This open-topped tray, 10 million a year, holds a 3 mm tissue slice while formalin, ethanol, xylene and 61 °C wax flow through its floor; it must sink, have no opening over 1 mm, carry a 45° label face, and later back a wax block in a clamp that takes 39.8 to 40.9 x 28.0 to 28.5 mm and pushes on its ends with 30 N. From the chamber's centre and the flat underside, the lid's face rests 6 mm up, with a 30.2 x 26.2 mm rim reaching 1.7 mm down. Its 1.1 mm hinge bar, 16.9 mm behind and 4.4 mm up, sits between 0.9 mm legs 10.8 mm apart and must snap in and out by hand, while its rearward barb, 7.8 mm wide, has its crest 16.2 mm in front and its back 3.7 mm up. Opened to 192°, the lid's bevelled rear edge must meet a stop; if it is forced on, the bar must come out before it is overstrained.

Acetal sinks, stands these liquids and is springy enough for a snap hinge; at this volume it is injection moulded.

The chamber is 30.6 x 26.6 mm at the top, 0.2 mm clear of the lid's rim on each side. The floor has 64 slots, 0.9 mm wide at the chamber and narrower below, so set wax cannot pull out downward.

Behind, a 10.2 mm wide hook passes between the lid's legs with about 0.2 mm a side. Two seats place the bar, and a bead presses on its middle by 0.1 mm to take out play. Below, bead and detents narrow the way out to 0.75 mm, so the 1.1 mm bar must bow to pass. The arch is 0.95 mm thick over the groove, for the clamp's push.

In front, the catch's edge lies 3.8 mm up and overlaps the barb by 0.35 mm, with 0.1 mm of play. The label wedge is hollow from below, which keeps its walls near 0.9 mm and lets the tool form the catch without a slide.

CAD program (FreeCAD, mm):

```python
"""Base."""

import FreeCAD as App
import Part
from FreeCAD import Vector
from math import cos, radians, tan


def lean(height, angle):
    return height * tan(radians(angle))


LENGTH, WIDTH, HEIGHT = 40.8, 28.4, 6
WALL, FLOOR = 0.9, 0.8
DRAFT, STEEP_DRAFT = 1, 3
EDGE_R, CORNER_R = 0.3, 1.6
CHAMBER_W, CHAMBER_L = WIDTH - 2 * WALL, 30.6
LEDGE_W, LEDGE_Z = 1.6, 4
BACK_Y, REAR_Y = 16.05, CHAMBER_L / 2 + LEDGE_W
ROOT_Y = BACK_Y - WALL / 3  # what stands on the back wall starts inside it
LABEL_Y, LABEL_ANGLE = -18.5, 45
SEAM = 0.1  # step from the side walls to the label wedge
SLOT_L, SLOT_W, SLOT_WEB = 5.2, 0.9, 1
SLOT_PITCH, SLOT_ROWS = 1.8, 8
RIB_W, RIB_H = 1.5, 0.8
GRID_W = RIB_W + 2 * (2 * SLOT_L + SLOT_WEB)
GRID_L = RIB_W + 2 * ((SLOT_ROWS - 1) * SLOT_PITCH + SLOT_W)
DIMPLE_D, DIMPLE_DEPTH = 2, 0.25
GATE_D, PIP_H = 0.7, 0.1
BAR_D, BAR_DEPTH, BAR_PLAY = 1.1, 1.6, 0.1
LEG_X = 5.4
HINGE_Y, HINGE_Z = REAR_Y, HEIGHT - BAR_DEPTH
HOOK_W, HOOK_R, LIP_Z, TONGUE_W, TONGUE_Z = 10.2, 1.2, 4.2, 6, 3.5
LIP_T = 0.8
LIP_Y, ROOF_Z = HINGE_Y + BAR_D / 2 + BAR_PLAY, HINGE_Z + BAR_D / 2 + BAR_PLAY
SEAT_X, SEAT_Y, SEAT_Z, SEAT_ANGLE = 4.2, HINGE_Y - BAR_D / 2, 3.1, 20
BEAD_W, BEAD_ANGLE = 3, 10
GRIP, SNAP = 0.1, 0.2  # the bead bows the bar by so much in its place, and on its way in or out
DETENT = 0.15  # the detents stand so far proud of the seats, and push the bar's ends the other way as it passes
DETENT_X, DETENT_W, DETENT_Z = 5.3, 1, 3.4
SHOULDER_R = 1.5  # the lid's rim sweeps close over it and over the hook, and so keeps the bar in
NOTCH_W, NOTCH_Z, NOTCH_ANGLE = 1.7, 3.6, 10
HOOK_X = (HOOK_W + NOTCH_W) / 2  # the hook runs on into the notches, which trim it
TAIL_Y = LIP_Y + LIP_T
NOSE_Y = TAIL_Y - LENGTH
CAM_X, CAM_W, CAM_Z, CAM_ANGLE = 7.2, 2, 2.35, 65
PAD_R = 0.5  # the noses of cams and seats
LATCH_SLOT_W, LATCH_SLOT_L, LATCH_SLOT_Y = 12.8, 1.6, -16.2
CATCH_LAND, CATCH_ANGLE, RELIEF_Y = 0.5, 40, -16
BARB_DEPTH, BARB_PLAY, OVERLAP, BARB_ANGLE = 2.3, 0.1, 0.35, 85  # the barb's depth is held to 0.07 either way, like the catch's
CATCH_Y, CATCH_DEPTH = LATCH_SLOT_Y - OVERLAP, BARB_DEPTH - BARB_PLAY
MARK_DEPTH = 0.05
BASE_BLADES = [((4, 0.7), (6.5, 0, FLOOR + RIB_H)), ((4, 0.5), (6.5, 12.9, FLOOR))]
BASE_PIN_D, BASE_PINS = 0.9, [(0, y, FLOOR + RIB_H) for y in (-12.9, 12.9)]


def frustum(width, front, rear, height, angle, front_r=0, rear_r=0):
    """A block from z = 0 to height, up or down, that narrows on all sides. Its corners may be round."""
    inset, rise = lean(abs(height), angle), Vector(0, 0, height)
    ways = [Vector(1, 0, 0), Vector(0, 1, 0), Vector(-1, 0, 0), Vector(0, -1, 0)]
    corners = [(width / 2, rear, rear_r), (-width / 2, rear, rear_r), (-width / 2, front, front_r), (width / 2, front, front_r)]
    centres, rails = [], []
    for i, (x, y, r) in enumerate(corners):
        u, v = ways[i], ways[(i + 1) % 4]
        start = Vector(x, y, 0) - (u + v) * r
        end = start + rise if r else start + rise - (u + v) * inset
        end_r = r - inset if r else 0
        centres.append(start)
        rails += [(start + way * r, end + way * end_r) for way in (u, v)]
    # Round corners and flat sides, in order around the block
    sides = []
    for i, centre in enumerate(centres):
        if corners[i][2]:
            sides.append(Part.makeLine(*rails[2 * i]).revolve(centre, Vector(0, 0, 1), 90))
        (a, b), (c, d) = rails[2 * i + 1], rails[(2 * i + 2) % 8]
        sides.append(Part.Face(Part.makePolygon([a, c, d, b, a])))
    ends = []
    for z in (0, height):
        rim = [e for side in sides for e in side.Edges if all(abs(p.Z - z) < 1e-6 for p in e.Vertexes)]
        ends.append(Part.Face(Part.Wire(rim)))
    return Part.makeSolid(Part.makeShell(sides + ends))


def yz(*points):
    return [Vector(0, y, z) for y, z in points]


def polygon(*points):
    """A closed outline through (y, z) points."""
    corners = yz(*points)
    return Part.makePolygon(corners + corners[:1])


def prism(outline, half):
    """An outline on the YZ plane, extruded by half to each side."""
    return Part.Face(outline.translated(Vector(-half, 0, 0))).extrude(Vector(2 * half, 0, 0))


def edges_at(solid, point):
    """The edges of a prism along x that pass through a (y, z) point."""
    return [e for e in solid.Edges if (e.CenterOfMass - Vector(0, *point)).Length < 0.001]


def draft_ends(solid, x1, x2, top, angle):
    """Trims a solid to x1 and x2 at the height top, and closer below."""
    slant = lean(top, angle)
    section = [(x1, top), (x1 + slant, 0), (x2 - slant, 0), (x2, top), (x1, top)]
    face = Part.Face(Part.makePolygon([Vector(x, -LENGTH, z) for x, z in section]))
    return solid.common(face.extrude(Vector(0, 2 * LENGTH, 0)))


def above_label(depth=0):
    """The room above the label's plane, or above a plane at some depth under it."""
    z = HEIGHT - depth / cos(radians(LABEL_ANGLE))
    rise = lean(HEIGHT, LABEL_ANGLE)
    return prism(polygon((LABEL_Y - HEIGHT, z - rise), (LABEL_Y + HEIGHT, z + rise), (LABEL_Y - HEIGHT, 2 * HEIGHT)), WIDTH)


def slots():
    """Four quarters of 2 x 8 slots between the ribs."""
    slot = frustum(SLOT_L, -SLOT_W / 2, SLOT_W / 2, -FLOOR, STEEP_DRAFT)
    grid = []
    for i in (-1, 1):
        for j in (-1, 1):
            for column in (-0.5, 0.5):
                for row in range(SLOT_ROWS):
                    x = i * (GRID_W + RIB_W) / 4 + column * (SLOT_L + SLOT_WEB)
                    y = j * (GRID_L + RIB_W) / 4 + (row - (SLOT_ROWS - 1) / 2) * SLOT_PITCH
                    grid.append(slot.translated(Vector(x, y, FLOOR)))
    return Part.makeCompound(grid)


def gate_dimple():
    """A hollow below z = 0. The pin gate breaks off in it, and leaves a pip that stays under the face."""
    section = [(0, 0), (0, PIP_H - DIMPLE_DEPTH), (GATE_D / 2, PIP_H - DIMPLE_DEPTH), (GATE_D / 2 + PIP_H, -DIMPLE_DEPTH),
               (DIMPLE_D / 2 - DIMPLE_DEPTH, -DIMPLE_DEPTH), (DIMPLE_D / 2, 0), (0, 0)]
    face = Part.Face(Part.makePolygon([Vector(x, 0, z) for x, z in section]))
    return face.revolve(Vector(0, 0, 0), Vector(0, 0, 1), 360)


def ejector_marks(blades, pin_d, pins):
    marks = []
    for (length, width), (x, y, z) in blades:
        for px, py in sorted({(i * x, j * y) for i in (-1, 1) for j in (-1, 1)}):
            marks.append(Part.makeBox(length, width, 2 * MARK_DEPTH, Vector(px - length / 2, py - width / 2, z - MARK_DEPTH)))
    for x, y, z in pins:
        marks.append(Part.makeCylinder(pin_d / 2, 2 * MARK_DEPTH, Vector(x, y, z - MARK_DEPTH)))
    return marks


def label_wedge():
    wedge = frustum(WIDTH - 2 * SEAM, NOSE_Y, 0, -HEIGHT, DRAFT, CORNER_R, CORNER_R).translated(Vector(0, 0, HEIGHT))
    wedge = wedge.cut(above_label())
    # All edges but the upright ones
    return wedge.makeFillet(EDGE_R, [e for e in wedge.Edges if abs(e.tangentAt(e.FirstParameter).z) < 0.8])


def wedge_hollow():
    """The wedge is cored from below, and the step in its rear wall is the catch"""
    catch, foot = HEIGHT - CATCH_DEPTH, RELIEF_Y + lean(HEIGHT - CATCH_DEPTH, DRAFT)
    hollow = frustum(WIDTH - 2 * (SEAM + WALL), NOSE_Y + WALL, WALL, HEIGHT - WALL, DRAFT, CORNER_R - WALL, CORNER_R - WALL)
    hollow = hollow.cut(above_label(WALL))
    side = polygon((NOSE_Y, 0), (foot, 0), (RELIEF_Y, catch - (RELIEF_Y - CATCH_Y) / lean(1, BARB_ANGLE)), (CATCH_Y, catch),
                   (CATCH_Y - lean(CATCH_DEPTH, STEEP_DRAFT), HEIGHT), (NOSE_Y, HEIGHT))
    return hollow.common(prism(side, WIDTH))


def latch_slot():
    """Its rear face ends in a ramp, out to the land on the catch's edge."""
    front, land = LATCH_SLOT_Y - LATCH_SLOT_L, CATCH_DEPTH - CATCH_LAND
    knee = land - OVERLAP / lean(1, CATCH_ANGLE)
    side = polygon((front, HEIGHT), (LATCH_SLOT_Y + lean(knee, DRAFT), HEIGHT), (LATCH_SLOT_Y, HEIGHT - knee),
                   (CATCH_Y + lean(CATCH_LAND, DRAFT), HEIGHT - land), (CATCH_Y, HEIGHT - CATCH_DEPTH),
                   (front + lean(CATCH_DEPTH, STEEP_DRAFT), HEIGHT - CATCH_DEPTH))
    return draft_ends(prism(side, WIDTH), -LATCH_SLOT_W / 2, LATCH_SLOT_W / 2, HEIGHT, STEEP_DRAFT)


def chamber():
    """The room for the sample. The top of its back wall is rounded, so that the lid's rim swings past."""
    top = CHAMBER_L / 2
    foot = top - lean(HEIGHT - FLOOR, STEEP_DRAFT)
    room = prism(polygon((-top, HEIGHT), (-foot, FLOOR), (foot, FLOOR), (top, HEIGHT), (TAIL_Y, HEIGHT), (TAIL_Y, 2 * HEIGHT)), WIDTH)
    room = room.makeFillet(SHOULDER_R, edges_at(room, (top, HEIGHT)))
    room = draft_ends(room, -CHAMBER_W / 2, CHAMBER_W / 2, HEIGHT, STEEP_DRAFT)
    return room.makeFillet(EDGE_R, [e for e in room.Edges if e.CenterOfMass.z < FLOOR + 0.01])


def hook():
    """A lip that curls over the bar's groove, with a longer tongue in its middle."""
    groove_r = (LIP_Y - BACK_Y) / 2
    bulge = HOOK_R * (1 - cos(radians(45)))
    crown = Part.Arc(*yz((TAIL_Y, HEIGHT - HOOK_R), (TAIL_Y - bulge, HEIGHT - bulge), (TAIL_Y - HOOK_R, HEIGHT))).toShape()
    roof = Part.Arc(*yz((LIP_Y, ROOF_Z - groove_r), (BACK_Y + groove_r, ROOF_Z), (BACK_Y, ROOF_Z - groove_r))).toShape()
    lip = Part.makePolygon(yz((TAIL_Y, HEIGHT - HOOK_R), (TAIL_Y, LIP_Z), (LIP_Y, LIP_Z), (LIP_Y, ROOF_Z - groove_r)))
    root = Part.makePolygon(yz((BACK_Y, ROOF_Z - groove_r), (BACK_Y - lean(HEIGHT - LEDGE_Z, DRAFT), LEDGE_Z), (ROOT_Y, LEDGE_Z),
                               (ROOT_Y, HEIGHT), (TAIL_Y - HOOK_R, HEIGHT)))
    arch = prism(Part.Wire([crown] + lip.Edges + [roof] + root.Edges), HOOK_X)
    taper = lean(LIP_Z - TONGUE_Z, DRAFT)
    tip = LIP_Y + taper, TONGUE_Z
    tongue = prism(polygon((LIP_Y, LIP_Z), tip, (TAIL_Y - taper, TONGUE_Z), (TAIL_Y, LIP_Z)), TONGUE_W / 2)

    # The bead slopes gently above its crest, so that it strips off the tool; below, it leads the bar in
    land, knee = HINGE_Y + BAR_D / 2 - GRIP, HINGE_Z - lean(BAR_D / 2 - GRIP, BEAD_ANGLE / 2)
    crest = HINGE_Y + BAR_D / 2 - SNAP, knee - (SNAP - GRIP) / lean(1, BEAD_ANGLE)
    bead = prism(polygon((land, ROOF_Z), (land, knee), crest, tip, (LIP_Y + LIP_T / 2, HINGE_Z)), BEAD_W / 2)
    return arch.fuse(tongue).removeSplitter().fuse(bead).removeSplitter()


def wall_pads(x, width, top, nose, angle):
    """Two pads on the back wall. Below its rounded nose, each runs out into the wall at angle."""
    foot = ROOT_Y, nose[1] - (nose[0] - ROOT_Y) / lean(1, angle)
    pad = prism(polygon(top, (ROOT_Y, top[1]), foot, nose), WIDTH)
    pad = pad.makeFillet(PAD_R, edges_at(pad, nose))
    pad = draft_ends(pad, x, x + width, top[1], DRAFT)
    return [pad, pad.mirror(Vector(0, 0, 0), Vector(1, 0, 0))]


# Tray with a ledge along the top of its back wall, and the label wedge
tray, ledge = [frustum(WIDTH, LATCH_SLOT_Y, rear, -height, DRAFT, rear_r=CORNER_R).translated(Vector(0, 0, HEIGHT))
               for rear, height in ((BACK_Y, HEIGHT), (REAR_Y, HEIGHT - LEDGE_Z))]
base = tray.fuse(ledge).removeSplitter()
levels = [e for e in base.Edges if e.CenterOfMass.y > -CHAMBER_L / 2
          and (e.CenterOfMass.z < 0.01 or e.CenterOfMass.z > HEIGHT - 0.01)]
base = base.makeFillet(EDGE_R, levels)
base = base.fuse(label_wedge()).removeSplitter()
base = base.cut(wedge_hollow()).cut(latch_slot())

# The hook takes the ledge's place in the middle
base = base.cut(Part.makeBox(2 * HOOK_X, LEDGE_W, HEIGHT, Vector(-HOOK_X, ROOT_Y, LEDGE_Z)))
base = base.fuse(hook()).removeSplitter()

# The bar's seats run on below the bead, so that a tilted bar finds no wider way out; the cams hang under the ledge, stop the open lid's rear edge, and draw the bar out if it is forced on
seats = wall_pads(SEAT_X, LEG_X - SEAT_X, (SEAT_Y, ROOF_Z), (SEAT_Y, SEAT_Z), SEAT_ANGLE)
cams = wall_pads(CAM_X, CAM_W, *((REAR_Y - lean(HEIGHT - z, DRAFT), z) for z in (LEDGE_Z, CAM_Z)), CAM_ANGLE)
base = base.multiFuse(seats + cams).removeSplitter()

# The lid's legs snap over the detents, whose tops are level with the floors of the notches
detents = wall_pads(DETENT_X, DETENT_W, (SEAT_Y + DETENT, NOTCH_Z), (SEAT_Y + DETENT, DETENT_Z), SEAT_ANGLE)
base = base.multiFuse(detents).removeSplitter()

# Chamber, ribs and slots; the slots widen toward the chamber and lock the wax in
base = base.cut(chamber())
ribs = [frustum(width, -length / 2, length / 2, RIB_H, STEEP_DRAFT).translated(Vector(0, 0, FLOOR))
        for width, length in ((CHAMBER_W, RIB_W), (RIB_W, CHAMBER_L))]
base = base.multiFuse(ribs).removeSplitter()
base = base.cut(slots())
base = base.cut(gate_dimple().rotated(Vector(0, 0, 0), Vector(1, 0, 0), 180))  # under the floor
base = base.multiFuse(ejector_marks(BASE_BLADES, BASE_PIN_D, BASE_PINS)).removeSplitter()

# Notches for the lid's legs
depth, inner, outer = HEIGHT - NOTCH_Z, HOOK_W / 2, HOOK_W / 2 + NOTCH_W
section = [(inner, HEIGHT), (inner + lean(depth, STEEP_DRAFT), NOTCH_Z), (outer - lean(depth, NOTCH_ANGLE), NOTCH_Z), (outer, HEIGHT),
           (inner, HEIGHT)]
notch = Part.Face(Part.makePolygon([Vector(x, HINGE_Y - 2 * HOOK_R, z) for x, z in section])).extrude(Vector(0, 4 * HOOK_R, 0))
notch = notch.makeFillet(EDGE_R, [e for e in notch.Edges
                                  if abs(e.CenterOfMass.y - HINGE_Y) < 0.01 and e.CenterOfMass.z < NOTCH_Z + 0.01])
base = base.cut(notch).cut(notch.mirror(Vector(0, 0, 0), Vector(1, 0, 0))).removeSplitter()

result = base
Part.show(result)
```
